The front of our survey vehicle needs a blunt cover over its water sensors; 40 a year. It floods freely, so it carries no depth pressure, but it meets quaysides first.

Distances run forward from its seat on the nose bulkhead.

- Bulkhead: a 179.6 mm spigot, 16 mm long, with five M4 threads at 8 mm, spaced 72° apart with one at the bottom. The hull behind is 190.5 mm in diameter.
- Conductivity probe: on the axis, 14 mm in diameter, tip at 33 mm. It needs a steady wash of fresh sea water.
- Depth sensor: 17 mm in diameter, 47 mm off the axis, tip also at 33 mm. The vehicle's speed should not disturb its reading.
- Zincs and a valve stay behind 25 mm.

Air must leave at launch and water at recovery. The cover may reach 100 mm forward. Speed is up to 2.6 m/s.

With equal pressure on both sides, the cap needs toughness and no corrosion rather than strength. I turn it from acetal rod, hollowing it first and then cutting the outside.

It is 70 mm long with a 50 mm corner radius and a 6 mm wall. The probe's tip then stands 37 mm behind the front face, so the cap takes a bump before the probe does.

An 11.5 mm inlet on the axis aims its jet straight at the probe. Two 10 mm vents stand 23 mm from the seat: air leaves by the top one, water by the bottom one. Together they have 157 mm² against the inlet's 104. The larger outlet area is meant to let their suction cancel the ram pressure at the depth sensor, which a towing test must confirm.

The 180 mm socket is 17 mm deep and clears the spigot's end by 1 mm. Five countersunk holes keep the M4 heads flush.

The model, in FreeCAD:

```python
"""Nose cap. Free-flooding. The inlet's jet washes the conductivity probe; the vents are half as large again as the inlet,
so that their suction cancels the ram pressure at the depth sensor."""

import math
import FreeCAD as App
import Part
from FreeCAD import Vector

TOP = 90
BOTTOM = 270
HULL_R = 95.25
EDGE = 0.4  # broken edges of seams and recesses
LEAD, LEAD_RISE = 1.5, 0.55  # 20 degree lead-ins on spigots and seats
JOINT_D = 180
JOINT_SCREW_X, JOINT_ANGLES = 8, (54, 126, 198, 270, 342)
CSK_M4 = 9.4
CAP_SPIGOT = 16
CAP_L, CAP_CORNER, CAP_WALL = 70, 50, 6
INLET_D, VENT_X, VENT_D = 11.5, 23, 10


def sin(a):
    return math.sin(math.radians(a))


def cos(a):
    return math.cos(math.radians(a))


def polar(x, angle, r):
    return Vector(x, r * cos(angle), r * sin(angle))


def hole(at, along, d, depth, countersink=None):
    """The cutters of a hole; they start a little above the surface."""
    start = at - along * EDGE
    bits = [Part.makeCylinder(d / 2, depth + EDGE, start, along)]
    if countersink:
        r = countersink / 2 + EDGE
        bits.append(Part.makeCone(r, 0, r, start, along))  # 90 degrees
    return bits


def inward(x, angle, r=HULL_R):
    return polar(x, angle, r), polar(0, angle, -1)


def cap_corner(radius):
    x, r = CAP_L - CAP_CORNER, HULL_R - CAP_CORNER
    return [Vector(x, r + radius, 0),
            Vector(x + radius * sin(45), r + radius * cos(45), 0),
            Vector(x + radius, r, 0)]


outer_corner = cap_corner(CAP_CORNER)
inner_corner = cap_corner(CAP_CORNER - CAP_WALL)

# Half section, revolved about X
front = Part.makePolygon([outer_corner[2], Vector(CAP_L, 0, 0), Vector(CAP_L - CAP_WALL, 0, 0), inner_corner[2]])
back = Part.makePolygon([
    inner_corner[0],
    Vector(CAP_SPIGOT + 1, JOINT_D / 2, 0),
    Vector(LEAD, JOINT_D / 2, 0),
    Vector(0, JOINT_D / 2 + LEAD_RISE, 0),
    Vector(0, HULL_R - EDGE, 0),
    Vector(EDGE, HULL_R, 0),
    outer_corner[0],
])
outline = Part.Wire([
    Part.Arc(*outer_corner).toShape(),
    *front.Edges,
    Part.Arc(*inner_corner[::-1]).toShape(),
    *back.Edges,
])
cap = Part.Face(outline).revolve(Vector(0, 0, 0), Vector(1, 0, 0), 360)

bits = []
for a in JOINT_ANGLES:
    bits += hole(*inward(JOINT_SCREW_X, a), 4.5, 7, CSK_M4)
bits += hole(Vector(CAP_L, 0, 0), Vector(-1, 0, 0), INLET_D, 7)
for a in (TOP, BOTTOM):  # air out at the top, water out at the bottom
    bits += hole(*inward(VENT_X, a), VENT_D, 8)

result = cap.cut(bits)
Part.show(result)
```
